Requirements for the arm of a 1200 mm quadcopter, which carries a motor at its tip. Distances run along the arm from its fold axis, which lies 184 mm from the aircraft's centre; the arm rises 5 degrees.

- The tip must lie 600 mm from the centre, measured level.
- The inner end stands in a clamped socket, bore 35.1 mm, from 11 to 58 mm.
- An M3 screw enters from the top at 20 mm and must stop it turning. It threads into an aluminium nut, 10 x 10 mm and 5.5 mm thick, bonded inside the tube under the top wall.
- The motor mount clamps on a plain round 35 mm end and has a 3 mm upright cross pin 20 mm from the tip.
- Thrust peaks at 158 N upward at that pin.
- Two 4.5 mm leads and a signal lead run inside and slide as the arm folds.
- Every gram counts: the whole frame may weigh 2.2 kg.
- 1,200 a year, outdoors.

Bending decides this part. At the socket's mouth the moment is 158 N × 340 mm = 54 N m. A 35 x 33 mm tube has a section modulus of 883 mm³, so the stress is 61 MPa, modest for roll-wrapped carbon-epoxy with most of its fibre lengthwise. The same tube in aluminium would be about 50 g heavier.

The parts list calls the material phenolic laminate, which is wrong: that is about a tenth as stiff and has little strength to spare at 61 MPa. Before any tube is ordered, the entry must be changed to T300 carbon-epoxy, roll-wrapped with 70% of its fibre lengthwise.

The length follows from the geometry: (600 - 184) / cos 5° is 418 mm, less the 11 mm where the socket's bore begins, gives 407 mm.

Bought tube is sawn square and drilled in a jig. The tip gets a 3 mm hole through both walls for the mount's pin. The inner end gets one 3.6 mm hole in the top wall only, 9 mm from the end. It is wide for an M3 screw because sawn tube strays more than a milled part. The bore is plain but for the bonded nut, which leaves 27 mm of height below it, so the leads can slide.

The model, in build123d:

```python
"""Arm tube, along z from its inner end, which lies 11 mm from the fold axis. The arm's top is at -x."""

from build123d import *

M3_WIDE = 3.6  # sawn tube strays more than a milled part
ARM_D = 35
ARM_L = 407
TUBE_WALL = 1
TIP_HOLE, TIP_HOLE_D = 20, 3
SOCKET_FLOOR = 11
TUBE_SCREW_AT = 20
ON_BASE = (Align.CENTER, Align.CENTER, Align.MIN)


def tube(d, length, wall=TUBE_WALL):
    with BuildPart() as stock:
        Cylinder(d / 2, length, align=ON_BASE)
        Hole(d / 2 - wall)
    return stock.part


with BuildPart() as arm:
    add(tube(ARM_D, ARM_L))
    with Locations(Pos(0, 0, ARM_L - TIP_HOLE) * Rot(0, 90, 0)):
        Hole(TIP_HOLE_D / 2)  # keeps the buyer's motor mount from turning
    with Locations(Pos(-ARM_D / 2, 0, TUBE_SCREW_AT - SOCKET_FLOOR) * Rot(0, 90, 0)):
        Hole(M3_WIDE / 2, depth=3)

result = arm.part
```
